In a rotary filament printer this part joins the driven hub to the thin plate on which the print grows. Angles count from the index switch.

- Hub below: 78 mm face, 25 mm pilot standing 5 mm up, eight M5 screws on 65 mm, the first at 22.5 degrees, driven from above.
- Build plate above: 340 mm across, 5 mm thick, with two notches 30 mm wide that reach in to a radius of 152 mm, at 110 and -34 degrees. It lies flat on this part.
- The plate's twenty M4 screws sit at a radius of 162 mm, 8.5 degrees either side of ten points spaced 36 degrees, the first at 20 degrees.
- An inductive switch looks up at a radius of 141 mm, 5 mm below this part, and needs a metal flag.
- Load: 3 kg anywhere; 20 N m peak torque.
- Light; four a year.

The build plate is only as flat as what it lies on, so this part is laser-cut from aluminium 6061-T6 and faced on both sides to 8 mm. That thickness also lets the rim's M4 screws hold in seven millimetres of thread.

Five windows of 80 mm at a radius of 92 mm take out 5 × 109 = 540 g of about 1.9 kg. They leave spokes 28 mm wide at the narrowest, and a rim band 38 mm wide, or 20 mm at the notches, for the screws and the flag.

A reamed 25 mm hole centres the part on the hub. The eight hub screws are countersunk, so nothing stands up under the build plate. The outline repeats the plate's two notches, which fall between the screws. An M4 thread at 141 mm takes a cap screw from below, whose head is the switch's flag.

CAD program (CadQuery, mm):

```python
"""Table carrier."""

import math
import cadquery as cq

CLEARANCE = {3: 3.4, 4: 4.5, 5: 5.5, 6: 6.6, 8: 9}  # ISO 273, medium
SUNK_HEAD = 2.24
LEAD_IN = 0.4


def polar(r, angle):
    return (r * math.cos(math.radians(angle)), r * math.sin(math.radians(angle)))


TABLE_D = 340
CARRIER_T = 8
RIM_R, RIM_GROUPS, RIM_START, RIM_STEP = 162, 10, 20, 4.25
NOTCH_ANGLES, NOTCH_W, NOTCH_R = (110, -34), 30, 152
WINDOWS, WINDOW_R, WINDOW_D = 5, 92, 80
RING_INNER_PCD = 65
HUB_PILOT = 25
INDEX_R = 141
HUB_BOLT_START = 22.5


def rim(steps):
    return [polar(RIM_R, RIM_START + 360 * k / RIM_GROUPS + RIM_STEP * s) for k in range(RIM_GROUPS) for s in steps]


notch = (
    cq.Workplane("XY")
    .box(TABLE_D - NOTCH_R, NOTCH_W, CARRIER_T, centered=(False, True, False))
    .edges("|Z")
    .fillet(4)
    .translate((NOTCH_R, 0, 0))
)

part = (
    cq.Workplane("XY")
    .circle(TABLE_D / 2)
    .polarArray(WINDOW_R, 180, 360, WINDOWS)
    .circle(WINDOW_D / 2)
    .extrude(CARRIER_T)
)
for a in NOTCH_ANGLES:
    part = part.cut(notch.rotate((0, 0, 0), (0, 0, 1), a))

result = (
    part
    # rim and index
    .faces(">Z").workplane(origin=(0, 0, 0))
    .pushPoints(rim((-2, 2)) + [(INDEX_R, 0)])
    .hole(4)
    # hub
    .faces(">Z").workplane(origin=(0, 0, 0))
    .polarArray(RING_INNER_PCD / 2, HUB_BOLT_START, 360, 8)
    .cskHole(CLEARANCE[5], round(SUNK_HEAD * 5, 2), 90)
    # pilot
    .faces("<Z").workplane(origin=(0, 0, 0))
    .cskHole(HUB_PILOT, HUB_PILOT + 2 * LEAD_IN, 90)
)
```
